The last gear of a robot's wheel drive turns the wheel's shaft.

Requirements, measured along the shaft from its shoulder towards its tail:
- The shaft is 5.96 mm thick with one flat, 2.3 mm from the axis, from 0 to 7 mm.
- The housing's cover lies at 7.7 mm; nothing else holds the gear endwise.
- It is driven by a 13-tooth pinion, module 0.8, profile shift +0.3, lying from 1 to 6 mm, 22 mm off the axis. The ratio is 42:13.
- Between 0 and 1 mm, a neighbouring gear comes within 8.4 mm of the axis.
- Torque is 0.18 N·m running and 0.45 N·m in short stalls, at 80 rpm, in grease.
- It is pushed on by hand at assembly.
- 100,000 a year, two in each robot.

At stall the teeth carry 0.45 / 0.0168 = 27 N. With a 4 mm face, module 0.8 and a form factor of 0.38, that is 22 MPa, which moulded PA6 can bear. The 42 teeth are shifted in by 0.3 to suit the pinion.

The flat is the harder place. A 4 mm hub would be short for it, so the hub runs on past the teeth on both sides, to 7.4 mm. It fills the space between shoulder and cover but for 0.3 mm of play. Even so, if pressure rises evenly from the flat's middle, its edge sees about 24 MPa running and 60 at stall. The stall must stay short, and this fit needs a life test.

The bore has 0.08 mm of clearance and a lead-in at both ends, so the gear slides on by hand. The hub is 10.6 mm thick and clears the neighbouring gear. Grooves 0.9 mm deep on both faces leave a 2.2 mm web, which cools more evenly than a solid disc and keeps the gear rounder.

CAD program (build123d, mm):

```python
"""Output gear: z = 0 is the teeth's face towards the shaft's tail, and the shaft's shoulder lies at z = 6."""

import math
from build123d import *

def polar(radius, angle, about=(0, 0)):
    return (about[0] + radius * math.cos(math.radians(angle)), about[1] + radius * math.sin(math.radians(angle)))


DRAFT = 1
LEAD_IN = 0.3  # the chamfer of bores, seats and pins
STAGES = [(0.5, 12, 30), (0.6, 13, 33), (0.6, 13, 44), (0.8, 13, 42)]  # module, pinion, wheel: 69 to 1
SHIFT, BACKLASH = 0.3, 0.06  # pinions are shifted out and wheels in; each tooth is thinned
GEAR_W = 4
SHAFT_D = 5.96
SHAFT_FLAT = 2.3
CUT = Mode.SUBTRACT


def outline(*corners):
    """A closed outline through corners (x, y), or (x, y, radius) where it is rounded."""
    with BuildSketch() as plan:
        Polygon(*[c[:2] for c in corners], align=None)
        for x, y, radius in (c for c in corners if len(c) == 3):
            fillet(plan.vertices().sort_by_distance((x, y, 0))[0], radius)
    return plan.sketch


def rounds(d, *places):
    with BuildSketch() as plan:
        with Locations(*(places or [(0, 0)])):
            Circle(d / 2)
    return plan.sketch


def rise(sketch, z0, z1, draft=DRAFT, mode=Mode.ADD):
    """Extrudes an outline from height z0 up or down to z1; it narrows on the way by the draft."""
    way = (0, 0, math.copysign(1, z1 - z0))
    bodies = extrude(Pos(0, 0, z0) * sketch, abs(z1 - z0), dir=way, mode=Mode.PRIVATE).solids()
    if draft:
        bodies = [body.draft(body.faces() - body.faces().filter_by(Plane.XY), Plane((0, 0, z0), z_dir=way), draft) for body in bodies]
    add(bodies, mode=mode)


def flatted_bore(z0, z1):
    """The bore that takes the wheel shaft by its flat, with a lead-in at either end."""
    d, flat = SHAFT_D + 0.08, SHAFT_FLAT + 0.04
    rise(flatted(d, flat), z0, z1, 0, CUT)
    for z, way in ((z0, 1), (z1, -1)):
        rise(flatted(d + 2 * LEAD_IN, flat + LEAD_IN), z, z + way * LEAD_IN, 45, CUT)


def spin(*corners, mode=Mode.ADD):
    """Revolves a section (radius, height) about z."""
    add(revolve(Plane.XZ * outline(*corners), Axis.Z, mode=Mode.PRIVATE), mode=mode)


def teeth(module, count, shift):
    """A spur gear's outline, 20 degree involute, with a tooth on +x."""
    pitch, pressure = module * count / 2, math.radians(20)
    base, tip, root = pitch * math.cos(pressure), pitch + module * (1 + shift), pitch - module * (1.25 - shift)
    involute = lambda a: math.tan(a) - a
    thick = module * (math.pi / 2 + 2 * shift * math.tan(pressure)) - BACKLASH
    half = lambda r: math.degrees(thick / (2 * pitch) + involute(pressure) - involute(math.acos(min(base / r, 1))))
    start = max(base, root)
    with BuildSketch() as plan:
        with BuildLine() as line:
            edges = []
            for turn in (360 * k / count for k in range(count)):
                at = lambda r, side, turn=turn: polar(r, turn + side * half(r))
                for side in (-1, 1):
                    edges.append(Edge.make_three_point_arc(at(start, side), at((start + tip) / 2, side), at(tip, side)))
                    if root < start:
                        edges.append(Edge.make_line(at(root, side), at(start, side)))
                edges += [Edge.make_line(at(tip, -1), at(tip, 1)), Edge.make_line(at(root, 1), at(root, -1, turn + 360 / count))]
            add(edges)
        make_face(line.edges())
    return plan.sketch


def flatted(d, flat):
    """A round with a flat towards +y."""
    with BuildSketch() as plan:
        Circle(d / 2)
        with Locations((0, flat + d / 2)):
            Rectangle(d, d, mode=CUT)
    return plan.sketch


module, _, count = STAGES[3]
with BuildPart() as gear:
    rise(teeth(module, count, -SHIFT), 0, GEAR_W, 0)
    for z, way in ((0, 1), (GEAR_W, -1)):
        spin((5.5, z), (5.7, z + 0.9 * way), (13.3, z + 0.9 * way), (13.5, z), mode=CUT)
    rise(rounds(10.6), 0, -1.4, 3)
    rise(rounds(10.6), GEAR_W, GEAR_W + 2, 3)
    flatted_bore(-1.4, GEAR_W + 2)

result = gear.part
```
